- Frame, insulator and SF6 vessel of an upright 12 kV breaker pole in air; 3,000 a year.
- Heights are from the base's sealing face, distances from the pole's axis.
- Two copper terminals for the arms, 44 mm across and 53 mm long, 209 and 484 mm up, start 45.5 and 43 mm out.
- Contact carriers enter from below. The upper (91 mm, flats 85.4 mm apart) stops at 502 mm, the lower (95.8 mm) at 225 mm.
- Opposite the arms: shaft cartridge of 51.8 mm, 53 mm up, 25 mm right; flange 73 mm out, four M8 in an upright cross and four M6 between, on a 73 mm circle. Bracing M8: 78 mm out, 281 mm up.
- Base: 113 mm seal, four M8 in a 94 mm square.
- Sleeve (96.6 mm) and hood (90 mm wide) seat 75 mm out.
- Holds 15 bar and 75 kV impulse; frame and base are earthed.

This part is frame, insulator and 15 bar vessel at once. Epoxy does all three in one casting, and pressure gelation suits 3,000 a year. Cast round the copper terminals, the wall needs no clamped joint at the arms.

The core leaves through the foot, so the bore tapers from 100 to 91 mm, half a degree a side. The bore also sorts the carriers. Two cheeks, 91 mm apart at their lower end, stop the 95.8 mm carrier; the other one's flats pass between them to a ledge.

The plain wall is thinnest above the foot: 1.5 × 49.6 / 7.4 = 10 MPa. The shaft opening raises that, so it has to be pressure-tested.

Fourteen ribs, 10 mm high, lengthen the surface path from live arms to earth. They thin from 6 to 3.6 mm to leave the mould.

Screws hold in cast-in brass: each base screw carries 1.5 × 10,000 mm² / 4 = 3.8 kN. Behind the earthed bracing insert, 9.5 mm of resin remains.

The part in CadQuery (millimetres):

```python
"""Housing. Z = 0 lies 2 mm above the base's sealing face; the arms point along -X."""

from math import cos, radians, sin, tan
import cadquery as cq

LENGTH = 530
FOOT_X, FOOT_Y, FOOT_H, FOOT_R = 138, 140, 46, 8
PLINTH, PLINTH_H = 122, 2
LOWER_R, UPPER_R, RIB_H = 57, 58.5, 10
RIB_PITCH, RIB_ROOT, RIB_TIP = 25, 6, 3.6
LOWER_RIBS = [77 + RIB_PITCH * i for i in range(8)]
UPPER_RIBS = [342 + RIB_PITCH * i for i in range(6)]
SWELL = [(LOWER_R, 256), (61, 260, 4), (61, 276, 1), (67, 284, 12), (67, 308, 14), (UPPER_R, 319, 2)]
SEAM_H, SEAM_W = 0.3, 0.8  # the mould's parting line
DRAFT = 1.5
LOWER_Z, ARM_PITCH = 207, 275
UPPER_Z = LOWER_Z + ARM_PITCH
FRONT, LEDGE = 87, 75  # rim and floor of the collar and the pocket, from the axis
COLLAR_D, COLLAR_BORE = 109, 97
SHROUD_Z, SHROUD_TIP_W, SHROUD_IN, ROOF_Z = 473, 114, 101, 522
POCKET_W, POCKET_Z, POCKET_R, POCKET_WALL = 96, 376, 22, 5
WELL_W, WELL_H, WELL_Z, WELL_DEPTH = 70, 54, 417, 14  # cored out behind the hood
BOSS_W, BOSS_H, BOSS_X, BOSS_Z = 50, 47, 78, 279
SHAFT_Y, SHAFT_Z = 25, 51
CASE, CASE_R, CASE_X, CASE_BACK = 90, 12, 73, 8
SEAT_X, SEAT_W, SEAT_HALF = (45.5, 43), 36, 18  # a flat along the bore, in which the two terminals' faces lie
STOP_Z, CHEEK_Y = (LOWER_Z + 16, UPPER_Z + SEAT_HALF), (45.5, 43)  # two cheeks stop the lower carrier and guide the upper to its ledge
BORE = [(100, -PLINTH_H), (91.2, STOP_Z[1]), (82, STOP_Z[1]), (81.5, 510, 6)]  # half a degree of draft
SEAT = [(-47.2, -PLINTH_H), *[(-x, z + end) for x, z in zip(SEAT_X, (LOWER_Z, UPPER_Z)) for end in (-SEAT_HALF, SEAT_HALF)]]
HOOD_T = 5
HOOD_TOP = 528
TERMINAL_L = 53
TERMINAL_D = 44
BUSHING_D = (60, 56)
TERMINAL_OUT = [(34, 0), (34, 9.5, 1), (TERMINAL_D, 9.5, 2), (TERMINAL_D, TERMINAL_L, 1)]
INSERTS = {8: (12, 21, 15.5), 6: (10, 18, 12.5)}  # thread: diameter, length, tapped depth
THRUST_Z = 14
FLANGE_PCD = 73
CARTRIDGE_BORE = 52
BASE_PITCH = 94
ARM_SIDE = cq.Plane((0, 0, 0), (0, -1, 0), (-1, 0, 0))  # its y is the pole's Z
SHAFT_SIDE = cq.Plane((0, SHAFT_Y, SHAFT_Z), (0, 0, 1), (1, 0, 0))
CASE_FRONT = cq.Plane((CASE_X, SHAFT_Y, SHAFT_Z), (0, 0, 1), (1, 0, 0))
ARM_AXES = [cq.Plane((0, 0, z), (0, -1, 0), (-1, 0, 0)) for z in (LOWER_Z, UPPER_Z)]
TERMINAL_SEATS = [cq.Plane((-x, 0, z), (0, -1, 0), (-1, 0, 0)) for x, z in zip(SEAT_X, (LOWER_Z, UPPER_Z))]


def flange_seats(start):
    """Four seats on the crankcase's face, round the shaft."""
    r = FLANGE_PCD / 2
    angles = [radians(start + 90 * i) for i in range(4)]
    return [cq.Plane((CASE_X, SHAFT_Y + r * cos(a), SHAFT_Z + r * sin(a)), (0, 0, 1), (1, 0, 0)) for a in angles]


MOUNT_SEATS = flange_seats(0)
FLANGE_SEATS = flange_seats(45)
BOSS_SEAT = cq.Plane((BOSS_X, 0, BOSS_Z), (0, 0, -1), (1, 0, 0))
BASE_SEATS = [
    cq.Plane((x, y, -PLINTH_H), (1, 0, 0), (0, 0, -1))
    for x in (-BASE_PITCH / 2, BASE_PITCH / 2)
    for y in (-BASE_PITCH / 2, BASE_PITCH / 2)
]
M8_SEATS = [*MOUNT_SEATS, BOSS_SEAT, *BASE_SEATS]


def outline(rows):
    """A face through the rows' corners, rounded where a row gives a radius."""
    face = cq.Sketch().polygon([row[:2] for row in [*rows, rows[0]]])
    for u, v, radius in (row for row in rows if len(row) == 3):
        face = face.reset().vertices(cq.selectors.NearestToPointSelector((u, v, 0))).fillet(radius)
    return face.reset()


def plate(width, height, radius):
    """A rectangle with rounded corners."""
    return cq.Sketch().rect(width, height).vertices().fillet(radius).reset()


def section(outside):
    """Half section of a solid turned piece, from its diameters."""
    return outline([*[(d / 2, *rest) for d, *rest in outside], (0, outside[-1][1]), (0, outside[0][1])])


def turned(outside, seat):
    """A turned piece, its axis along the seat's normal."""
    piece = cq.Workplane("XZ").placeSketch(section(outside)).revolve(360, (0, 0, 0), (0, 1, 0))
    return cq.Workplane(obj=piece.val().moved(seat.location))


def ribbed(proud=0):
    """Half section of the ribbed column."""
    def ribs(r, heights):
        return [row for z in heights for row in [(r, z - RIB_ROOT / 2, 0.8), (r + RIB_H, z - RIB_TIP / 2, 1.7), (r + RIB_H, z + RIB_TIP / 2, 1.7), (r, z + RIB_ROOT / 2, 0.8)]]
    rows = [(LOWER_R, 0), *ribs(LOWER_R, LOWER_RIBS), *SWELL, *ribs(UPPER_R, UPPER_RIBS), (UPPER_R, LENGTH)]
    return section([(2 * (r + proud), *rest) for r, *rest in rows])


def drafted(front, width, height, radius, depth):
    """A rounded block of the given size at its front, widening toward its back."""
    grow = depth * tan(radians(DRAFT))
    return (
        cq.Workplane(front)
        .workplane(offset=-depth)
        .placeSketch(plate(width + 2 * grow, height + 2 * grow, radius + grow))
        .extrude(depth, taper=DRAFT)
    )


def apron(width, inset):
    """Front of the head: narrow in the pocket, of the given width in the shroud."""
    half, low, step = POCKET_W / 2 - inset, POCKET_Z + inset, SHROUD_Z + inset
    side = [(half, low, POCKET_R - inset), (half, step), (width / 2, step), (width / 2, ROOF_Z)]
    return outline(side + [(-u, *rest) for u, *rest in side[::-1]])


def hood_room():
    """Seat of the hood: round on the shaft side, square toward the arms, flared at the rim."""
    inner = SHROUD_IN / 2
    lip = inner + (LENGTH - HOOD_TOP) * tan(radians(65))
    half = outline([(0, ROOF_Z), (inner, ROOF_Z), (inner, HOOD_TOP), (lip, LENGTH), (0, LENGTH)])
    round_end = cq.Workplane("YZ").placeSketch(half).revolve(180, (0, 0, 0), (0, -1, 0))
    square_end = cq.Workplane("YZ").placeSketch(half).extrude(-FRONT)
    return round_end.union(square_end).union(square_end.mirror("XZ"))


def insert_rows(thread):
    d, length, _ = INSERTS[thread]
    return [(d - 2, -length), (d, 1 - length), (d, 2 - length), (d - 2, 2 - length), (d - 2, 5 - length), (d, 5 - length), (d, 0)]


def gas_room():
    def beside_seat(x):
        rows = [(x, -PLINTH_H), *SEAT, (x, STOP_Z[1])]
        return cq.Workplane("XZ").placeSketch(outline(rows)).extrude(SEAT_W / 2, both=True)
    port = turned([(CARTRIDGE_BORE, THRUST_Z - 2), (CARTRIDGE_BORE, CASE_X - 3), (CARTRIDGE_BORE + 2, CASE_X)], SHAFT_SIDE)  # the cone leads the O-ring in
    cheek = (
        cq.Workplane("YZ")
        .placeSketch(outline([(LOWER_R, STOP_Z[0]), *zip(CHEEK_Y, STOP_Z), (LOWER_R, STOP_Z[1])]))
        .extrude(SEAT_W / 2, both=True)
    )
    return (
        cq.Workplane("XZ")
        .placeSketch(section(BORE))
        .revolve(360, (0, 0, 0), (0, 1, 0))
        .union(beside_seat(0))
        .cut(beside_seat(-LOWER_R))
        .cut(cheek)
        .cut(cheek.mirror("XZ"))
        .union(port)
    )


foot = cq.Workplane("XY").placeSketch(plate(FOOT_X, FOOT_Y, FOOT_R)).extrude(FOOT_H).faces("|Z").edges().fillet(2)
plinth = cq.Workplane("XY").placeSketch(plate(PLINTH, PLINTH, FOOT_R)).extrude(-PLINTH_H)
boss = drafted(BOSS_SEAT, BOSS_H, BOSS_W, 3, BOSS_X / 2).faces(">X").edges().fillet(1.5)
column = cq.Workplane("XZ").placeSketch(ribbed()).revolve(360, (0, 0, 0), (0, 1, 0))
seam = cq.Workplane("YZ").placeSketch(ribbed(SEAM_H)).extrude(SEAM_W / 2, both=True)
crankcase = drafted(CASE_FRONT, CASE, CASE, CASE_R, CASE_X + CASE_BACK).faces("<X").edges().fillet(6)
collar = turned([(COLLAR_D + 2 * FRONT * tan(radians(DRAFT)), 0), (COLLAR_D, FRONT, 2)], ARM_AXES[0])

# pocket and shroud round the upper arm
pocket_front = cq.Plane((-FRONT, 0, (POCKET_Z + ROOF_Z) / 2), (0, -1, 0), (-1, 0, 0))
pocket = drafted(pocket_front, POCKET_W, ROOF_Z - POCKET_Z, POCKET_R, FRONT)
shroud = (
    cq.Workplane("XY")
    .workplane(offset=SHROUD_Z)
    .polyline([(0, UPPER_R), (-FRONT, SHROUD_TIP_W / 2), (-FRONT, -SHROUD_TIP_W / 2), (0, -UPPER_R)])
    .close()
    .extrude(LENGTH - SHROUD_Z)
)

housing = (
    foot.union(plinth)
    .union(boss)
    .union(column)
    .union(seam)
    .union(seam.mirror("XZ"))
    .union(crankcase)
    .union(collar)
    .union(pocket)
    .union(shroud)
)

# seats of the hood: hood_room takes its top, sleeve_seat its front; the sleeve itself sits in collar_bore
sleeve_seat = (
    cq.Workplane(ARM_SIDE)
    .workplane(offset=LEDGE)
    .placeSketch(apron(SHROUD_IN, POCKET_WALL))
    .extrude(FRONT - LEDGE)
)
housing = housing.cut(hood_room()).cut(sleeve_seat)

# the shroud thins toward its tips
tip, root = SHROUD_TIP_W / 2 - 2, SHROUD_IN / 2
thinning = (
    cq.Workplane("XY")
    .workplane(offset=SHROUD_Z + POCKET_WALL)
    .polyline([(-LEDGE - HOOD_T, root), (-FRONT, tip), (-FRONT, -tip), (-LEDGE - HOOD_T, -root)])
    .close()
    .extrude(LENGTH - SHROUD_Z)
)
well = (
    cq.Workplane("YZ", origin=(-LEDGE, 0, WELL_Z))
    .placeSketch(plate(WELL_W, WELL_H, 10))
    .extrude(WELL_DEPTH, taper=2 * DRAFT)
)
collar_bore = turned([(COLLAR_BORE, LEDGE), (COLLAR_BORE, FRONT)], ARM_AXES[0])
housing = housing.cut(thinning).cut(well).cut(collar_bore)

for axis, x in zip(ARM_AXES, SEAT_X):
    housing = housing.union(turned([(BUSHING_D[0], LEDGE), (BUSHING_D[1], x + TERMINAL_L - 2, 2)], axis))
housing = housing.cut(gas_room())

# what is cast in
for seats, rows in ((TERMINAL_SEATS, TERMINAL_OUT), (M8_SEATS, insert_rows(8)), (FLANGE_SEATS, insert_rows(6))):
    for seat in seats:
        housing = housing.cut(turned(rows, seat))

result = housing
```
